- Carries one motor of a quadcopter. One part must serve all four corners.
- Datum: centre of the craft, mm. For the rear right corner the rotor axis is at (96.5, 111.5).
- M3 screws cross the root at (26.5, 18.2) and (35.5, 10).
- Flat plates grip the root above and below. Their edges cross the arm 109 mm from the rotor axis.
- Neighbouring arms are mirror images across x = 0 and y = 0.
- A 5.7 mm screw head at (15.25, 15.25) hangs into the root space.
- Motor: M3 on circles of 16 to 19 mm, shaft end 6 mm across.
- Loads: 20 N up at the motor with at most 1 mm lift in flight; a 50 N sideways knock without shifting.
- With its screws out, the arm must slide away along x.
- 40,000 a year. Early sets stay on the ground.

Stiffness sets the thickness. In 6 mm carbon fibre epoxy (55 GPa), with a shank 13 mm wide at the plate edge and 12 mm in effect over its taper, 20 N lifts the motor 20 x 109³ / (3 x 55,000 x 216) = 0.73 mm. At 5 mm it would be 1.26 mm. Ground sets use phenolic laminate of the same thickness; it would bend over 5 mm and must not fly.

Both materials are routed from sheet, with the fibres along the shank. The shank tapers to 10 mm toward the motor, where bending is small.

The two screws are only 12.2 mm apart, too close to resist a knock alone. The root therefore has a sole along y = 0 and a toe on x = 0, 35 and 3 mm long between their corner radii, which bear on the neighbouring arms. Neither face stops the arm from sliding out.

Four slots take the motor circles around a 7 mm shaft hole. The screw holes are chamfered on both faces, so the arm fits either way up. A pointed guard extends 27 mm past the rotor axis.

The model, in FreeCAD:

```python
"""Arm: origin on the rotor axis at the underside, x outward along the shank. on_arm converts places measured from the centre of the craft."""

import math

import FreeCAD as App
import Part
from FreeCAD import Vector

ARM_T = 6
M3_HOLE = 3.2
ARM_HOLE = 3.1  # close holes for the arm screws, in the arms and both plates
LEAD_IN = 0.3  # on the side from which a screw of the frame enters a hole
MOTOR = (96.5, 111.5)  # rotor axes on a rectangle of 193 x 223
ARM_ANGLE = 56
OUTER_SCREW = (26.5, 18.2)
INNER_SCREW = (35.5, 10)
MOTOR_CIRCLES = (16, 19)  # standard M3 bolt circles of 22xx to 28xx motors
SHAFT_HOLE_D = 7
ROOT_FILLET = 5  # where the shank leaves the clamp
ARM_BLADE = [(-110, 6.5, ROOT_FILLET), (-15.5, 5, 10), (-8, 11.5, 1.5), (-3.5, 10.5, 2), (-1.5, 8.5, 2), (1.5, 8.5, 2),
             (3.5, 10.5, 2), (8, 11.5, 1.5), (10, 9, 2), (21, 6, 24), (28, 0, 2)]
GUARD_WINDOW = [(9, 0, 1.2), (13, 3.7, 1.5), (20, 1, 1.2)]
SOLE_L, TOE_W = 37, 5
ARM_ROOT = [(39, 15, ROOT_FILLET), (40, 11, 4), (39.5, 6.5, 4), (SOLE_L, 0, 1), (0, 0, 1), (0, TOE_W, 1), (20, 7.5, 6), (21.5, 20.5, 3.5)]
UP = Vector(0, 0, 1)


def mirrored(corners):
    """A closed outline from its side y >= 0."""
    return corners + [(x, -y, r) for x, y, r in reversed(corners) if y]


def on_arm(x, y):
    """A place in plan, in the coordinates of the rear right arm."""
    place = App.Rotation(UP, -ARM_ANGLE).multVec(Vector(x - MOTOR[0], y - MOTOR[1], 0))
    return place.x, place.y


def rounded_polygon(corners):
    """A routed outline through corners (x, y, radius)."""
    points = [Vector(x, y, 0) for x, y, r in corners]
    arcs = []
    for i, corner in enumerate(points):
        r = corners[i][2]
        to_last = (points[i - 1] - corner).normalize()
        to_next = (points[(i + 1) % len(points)] - corner).normalize()
        half_angle = to_last.getAngle(to_next) / 2
        inward = (to_last + to_next).normalize()
        reach = r / math.tan(half_angle)
        arcs.append((corner + to_last * reach,
                     corner + inward * (r / math.sin(half_angle) - r),
                     corner + to_next * reach))
    edges = []
    for i, (start, middle, end) in enumerate(arcs):
        edges.append(Part.LineSegment(arcs[i - 1][2], start).toShape())
        edges.append(Part.Arc(start, middle, end).toShape())
    return Part.Face(Part.Wire(edges))


def slot(start, end, width):
    """A radial slot along x, between the centres of its ends."""
    r = width / 2
    edges = [
        Part.LineSegment(Vector(start, -r, 0), Vector(end, -r, 0)).toShape(),
        Part.Arc(Vector(end, -r, 0), Vector(end + r, 0, 0), Vector(end, r, 0)).toShape(),
        Part.LineSegment(Vector(end, r, 0), Vector(start, r, 0)).toShape(),
        Part.Arc(Vector(start, r, 0), Vector(start - r, 0, 0), Vector(start, -r, 0)).toShape(),
    ]
    return Part.Face(Part.Wire(edges))


def lead_in_hole(x, y, d):
    """M3 through hole with a chamfered mouth in both faces."""
    r = d / 2
    profile = Part.makePolygon([
        Vector(0, 0, 0),
        Vector(r + LEAD_IN, 0, 0),
        Vector(r, 0, LEAD_IN),
        Vector(r, 0, ARM_T - LEAD_IN),
        Vector(r + LEAD_IN, 0, ARM_T),
        Vector(0, 0, ARM_T),
        Vector(0, 0, 0),
    ])
    hole = Part.Face(profile).revolve(Vector(0, 0, 0), UP, 360)
    hole.translate(Vector(x, y, 0))
    return hole


# Tapered shank, motor pad and guard; the root takes the place of the shank's last corner
outline = rounded_polygon(mirrored(ARM_BLADE)[:-1] + [(*on_arm(x, y), r) for x, y, r in ARM_ROOT])
arm = outline.extrude(UP * ARM_T)

cutters = [rounded_polygon(mirrored(GUARD_WINDOW)).extrude(UP * ARM_T)]
inner, outer = (d / 2 for d in MOTOR_CIRCLES)
motor_slot = slot(inner, outer, M3_HOLE).extrude(UP * ARM_T)
for i in range(4):
    cutters.append(motor_slot.rotated(Vector(0, 0, 0), UP, 45 + 90 * i))
cutters.append(Part.makeCylinder(SHAFT_HOLE_D / 2, ARM_T))
for screw in (OUTER_SCREW, INNER_SCREW):  # it is fitted either way up
    cutters.append(lead_in_hole(*on_arm(*screw), ARM_HOLE))

for cutter in cutters:
    arm = arm.cut(cutter)

result = arm
Part.show(result)
```
